- Three of these, stacked, make one finger of a robot gripper. Left and right fingers use the same plate.
- Datum: the front pivot, y toward the fingertip, x outward.
- Pivots: M3 screws at (0, 0) and at (10.25, -22), clamped tight through the stack.
- The stack must be 6 thick at the pivots.
- A soft cap is pushed over the tip. The finger runs straight to y 17, then leans 12° inward for the cap, which covers the last 16.5 and must not pull off. Its pocket takes a section about 6.5 wide.
- Load: up to 75 N sideways at the cap, about 33 ahead of the front pivot, on the whole stack.
- Yearly need: 12,000. Indoors, dry.

A solid finger 6 mm thick is no piece for a die, as its 3.2 mm holes are too small to punch well at that depth. Cut into three layers of 2 mm, it becomes a flat blank, and 12,000 a year pay for a piercing and blanking die. Turned over, the same plate serves the other hand.

The foot between the two pivots is 9 mm wide, with 3.2 mm holes that are only clamped and need no reaming. The finger itself is 6.5 mm wide. Just ahead of the front pivot, where the blend ends, 75 N acts some 28.5 mm away on a section of 6 x 6.5 mm: 75 x 28.5 / 42 = 51 MPa, about a quarter of what 5052-H32 yields at.

Under the cap each edge has a barb, 3 mm long and 0.4 mm proud, that slopes toward the tip. The cap slides on over the slope and catches on the step. The barbs come free with the die. The plates are tumbled and anodised.

CAD program (build123d, mm):

```python
"""Finger plate."""

import math
from build123d import *

THICK = 2  # one plate; three make the finger
MODULE = 1.5
TEETH = 21
GEAR_X, GEAR_Z = MODULE * TEETH / 2, 28
LINK_X = 5.5
LINK_Z = 50
PIVOT_HOLE = 3.2
FINGER_END, FINGER_W, FINGER_KNEE, FINGER_BEND, FINGER_TIP = 4.5, 6.5, 17, 12, 19.5
BARB_AT, BARB_L, BARB_H = 9, 3, 0.4  # under the cap
FINGER_HEEL = (GEAR_X - LINK_X, GEAR_Z - LINK_Z)  # the rear pivot, from the front one
FINGER_TIP_AT = Location((0, FINGER_KNEE), FINGER_BEND)

with BuildPart() as finger:
    with BuildSketch() as outline:
        SlotCenterPoint((FINGER_HEEL[0] / 2, FINGER_HEEL[1] / 2), (0, 0), 2 * FINGER_END)
        with Locations((0, FINGER_KNEE / 2)):
            SlotCenterToCenter(FINGER_KNEE, FINGER_W, rotation=90)
        fillet(outline.vertices().filter_by(lambda v: abs(abs(v.X) - FINGER_W / 2) < 0.01 and 0 < v.Y < FINGER_END), 4)
        with Locations(FINGER_TIP_AT * Pos(0, (FINGER_TIP - FINGER_W / 2) / 2)):
            SlotCenterToCenter(FINGER_TIP - FINGER_W / 2, FINGER_W, rotation=90)
        with Locations(FINGER_TIP_AT * Pos(0, BARB_AT)):  # barbs bite into the cap
            Trapezoid(FINGER_W + 2 * BARB_H, BARB_L, math.degrees(math.atan2(BARB_L, BARB_H)))
    extrude(amount=THICK)
    with Locations((0, 0), FINGER_HEEL):
        Hole(PIVOT_HOLE / 2)

result = finger.part
```
